The nose of a warehouse robot needs a lower cover, removable from the front, for 800 robots a year. Measured ahead of the drive axle and from the centre line, its outer surface is set by the styling: 272 mm ahead and ±225 mm wide at 55 mm above the floor, swelling to 304 mm and ±237 mm at 200 mm. It fastens under a floor plate whose underside is 100 mm up, with M4 threads at 199 mm, ±163 and 259 mm, ±75. Behind it turn the drive wheels, 200 mm in diameter, and two castors with 75 x 32 mm wheels and 30 mm trail, swivelling 214 mm ahead at ±88. A 242 x 90 mm battery door, centred 150 mm up, and a camera of 80 x 20 mm, centred 82 mm up, need openings. It carries no load but knocks.

A double-curved cover with its own fixings suits injection moulding. ABS at 3 mm takes knocks and keeps its colour through the wall, so it needs no paint.

Four tabs reach in under the floor plate, each with a gusset. Their slots are open at the rear: with the screws loosened, the skirt slides off forward. The tabs have slight draft, so they release with the core.

The rear edge stands 106 mm ahead of the axle, 6 mm clear of the tyre. When the robot reverses, the castors trail forward and reach 214 + 30 + 37.5 = 281.5 mm, beyond the skin at its lower edge. Two notches up to 75 mm above the floor let them swing through.

The door's opening is 244 x 92 mm for a 1 mm seam all round. The camera looks out of an 88 x 26 mm window, which leaves 3 to 4 mm round its case. The upper edge falls from 210 mm at the nose to about 151 mm beside the wheel.

The part in CadQuery (millimetres):

```python
"""Front skirt.

z is up from the floor, x runs across from the centre line and y points ahead. The drive axle lies at y = 8, so a distance ahead of the axle is y - 8.
"""

import math
import cadquery as cq

SIDES = (-1, 1)
SKIN_ROWS = [(40, 221, -220, 274), (55, 225, -226, 280), (75, 229, -234, 287), (120, 235, -251, 301), (165, 238, -262, 310), (200, 237, -266, 312),
             (221, 235, -267, 311), (245, 231, -265, 308), (266, 224, -259, 301), (282, 211, -249, 270), (294, 192, -236, 210), (302, 168, -222, 146)]
SKIN_FULLNESS = 2.75  # 2 would be an ellipse
WALL = 3
FAR = 400
FRONT_SKIRT_EDGE = [(FAR, 210), (244, 210, 14), (200, 158, 4), (114, 151, 8), (114, 80, 60), (109, 55)]
SKIRT_Z = 55
NOSE_NOTCH = [(46, SKIRT_Z - 1), (164, SKIRT_Z - 1), (142, 75, 10), (70, 75, 10)]  # each nose castor swings through one
DOOR = (122, 104, 196)  # opening for the battery door: half width, from z, to z
TAB_W, TAB_T, TAB_DRAFT = 20, 3, 0.01
FRONT_SKIRT_SCREWS = [(-163, 207), (-75, 267), (75, 267), (163, 207)]
FLOOR_Z = 100
CAMERA = (80, 20, 22)
LOW_CAMERA_AT = (258, 82)


def contour(work, corners):
    """Draws a closed outline through corners (u, v) or (u, v, radius) on a workplane."""
    points = [cq.Vector(*c[:2]) for c in corners]
    for k, p in enumerate(points):
        radius = corners[k][2] if len(corners[k]) > 2 else 0
        start = p
        if radius:
            a = (points[k - 1] - p).normalized()
            b = (points[(k + 1) % len(points)] - p).normalized()
            half = a.getAngle(b) / 2
            start = p + a * (radius / math.tan(half))
            middle = p + (a + b).normalized() * (radius / math.sin(half) - radius)
            end = p + b * (radius / math.tan(half))
        work = work.lineTo(start.x, start.y) if k else work.moveTo(start.x, start.y)
        if radius:
            work = work.threePointArc((middle.x, middle.y), (end.x, end.y))
    return work.close()


def both_sides_at(x, half):
    """The corners of an outline symmetric about x, from those of its right half."""
    return [(x + c[0], *c[1:]) for c in half] + [(x - c[0], *c[1:]) for c in reversed(half)]


def level_section(z, half, tail, nose):
    """A full, rounded outline at one height. Its seam lies over the right wheel."""
    turns = [2 * math.pi * k / 36 for k in range(36)]
    reach = [(abs(math.cos(t)) ** SKIN_FULLNESS + abs(math.sin(t)) ** SKIN_FULLNESS) ** (-1 / SKIN_FULLNESS) for t in turns]
    points = [cq.Vector(half * r * math.cos(t), (nose + tail) / 2 + (nose - tail) / 2 * r * math.sin(t), z) for t, r in zip(turns, reach)]
    return cq.Wire.assembleEdges([cq.Edge.makeSpline(points, periodic=True, parameters=list(range(37)))])


def skin_profiles():
    """SKIN_ROWS at fine, even steps, on curves that never overshoot them."""
    steps = [math.hypot(b[0] - a[0], 1.5 * (b[1] - a[1])) for a, b in zip(SKIN_ROWS, SKIN_ROWS[1:])]
    rates = [[(v - u) / h for u, v in zip(a, b)] for a, b, h in zip(SKIN_ROWS, SKIN_ROWS[1:], steps)]
    slopes = [rates[0], *([2 * p * q / (p + q) if p * q > 0 else 0 for p, q in zip(a, b)] for a, b in zip(rates, rates[1:])), rates[-1]]
    run, rows = [0], []
    for step in steps:
        run.append(run[-1] + step)
    for i in range(201):
        along = run[-1] * i / 200
        k = min(sum(r <= along for r in run), len(steps)) - 1
        t, h = (along - run[k]) / steps[k], steps[k]
        rows.append([(1 + 2 * t) * (1 - t) ** 2 * a + t * (1 - t) ** 2 * h * p + t * t * (3 - 2 * t) * b + t * t * (t - 1) * h * q
                     for a, b, p, q in zip(SKIN_ROWS[k], SKIN_ROWS[k + 1], slopes[k], slopes[k + 1])])
    return rows


def skin(inset=0):
    """The solid body of the base, so far inside its skin."""
    rows, lines = skin_profiles(), []
    for column, out in ((1, 1), (2, -1), (3, 1)):
        line = []
        for k, row in enumerate(rows):
            a, b = rows[max(k - 1, 0)], rows[min(k + 1, len(rows) - 1)]
            lean = math.atan2(out * (a[column] - b[column]), b[0] - a[0])
            line.append((row[0] - inset * math.sin(lean), row[column] - out * inset * math.cos(lean)))
        lines.append(line)

    def width(line, z):
        k = min(max(sum(level < z for level, _ in line), 1), len(line) - 1)
        return line[k - 1][1] + (line[k][1] - line[k - 1][1]) * (z - line[k - 1][0]) / (line[k][0] - line[k - 1][0])

    sections = [level_section(z, *(width(line, z) for line in lines)) for z, _ in lines[0][::10]]
    return cq.Workplane(obj=cq.Solid.makeLoft(sections))


def slotted_tab(x, y):
    """A tab that lies under the floor plate and reaches out to the shell's wall, with an open slot for an M4 screw and a gusset along one edge."""
    reach, gusset = 90, 30
    edge = x + math.copysign(TAB_W / 2 - 2.5, x)
    rib = contour(
        cq.Workplane("XY"),
        both_sides_at(edge, [(0.7 + reach * TAB_DRAFT, y + reach), (0.7, y - 4)]),
    ).extrude(FAR)
    rib = rib.intersect(
        contour(
            cq.Workplane("YZ"),
            [(y - 4, FLOOR_Z - 1), (y + reach, FLOOR_Z - 1), (y + reach, FLOOR_Z - gusset)],
        ).extrude(FAR, both=True)
    )
    tab = contour(
        cq.Workplane("XY"),
        both_sides_at(x, [(TAB_W / 2 + 1.2, y + reach), (TAB_W / 2, y - 8, 1), (2.4, y - 8), (2.25, y + 2.5, 2.2)]),
    ).extrude(FAR)
    tab = tab.intersect(
        contour(
            cq.Workplane("YZ"),
            [
                (y - 8, FLOOR_Z - 13 * TAB_DRAFT),
                (y + reach, FLOOR_Z - (5 - reach) * TAB_DRAFT),
                (y + reach, FLOOR_Z - TAB_T - reach * TAB_DRAFT),
                (y - 8, FLOOR_Z - TAB_T + 8 * TAB_DRAFT),
            ],
        ).extrude(FAR, both=True)
    )
    return tab.union(rib)


room = skin(WALL)
for x, y in FRONT_SKIRT_SCREWS:
    room = room.cut(slotted_tab(x, y))

shell = (
    skin()
    .intersect(contour(cq.Workplane("YZ"), [*FRONT_SKIRT_EDGE, (FAR, SKIRT_Z)]).extrude(FAR, both=True))
    .cut(room)
)

door = (
    cq.Workplane("XZ", origin=(0, 250, (DOOR[1] + DOOR[2]) / 2))
    .rect(2 * DOOR[0], DOOR[2] - DOOR[1])
    .extrude(250 - FAR)
    .edges("|Y")
    .fillet(3)
)
camera = (
    cq.Workplane("XZ", origin=(0, 250, LOW_CAMERA_AT[1]))
    .rect(CAMERA[0] + 8, CAMERA[1] + 6)
    .extrude(250 - FAR)
    .edges("|Y")
    .fillet(8)
)
shell = shell.cut(door).cut(camera)

for s in SIDES:
    notch = [(s * c[0], *c[1:]) for c in NOSE_NOTCH]
    shell = shell.cut(contour(cq.Workplane("XZ", origin=(0, 200, 0)), notch).extrude(200 - FAR))

result = shell
```
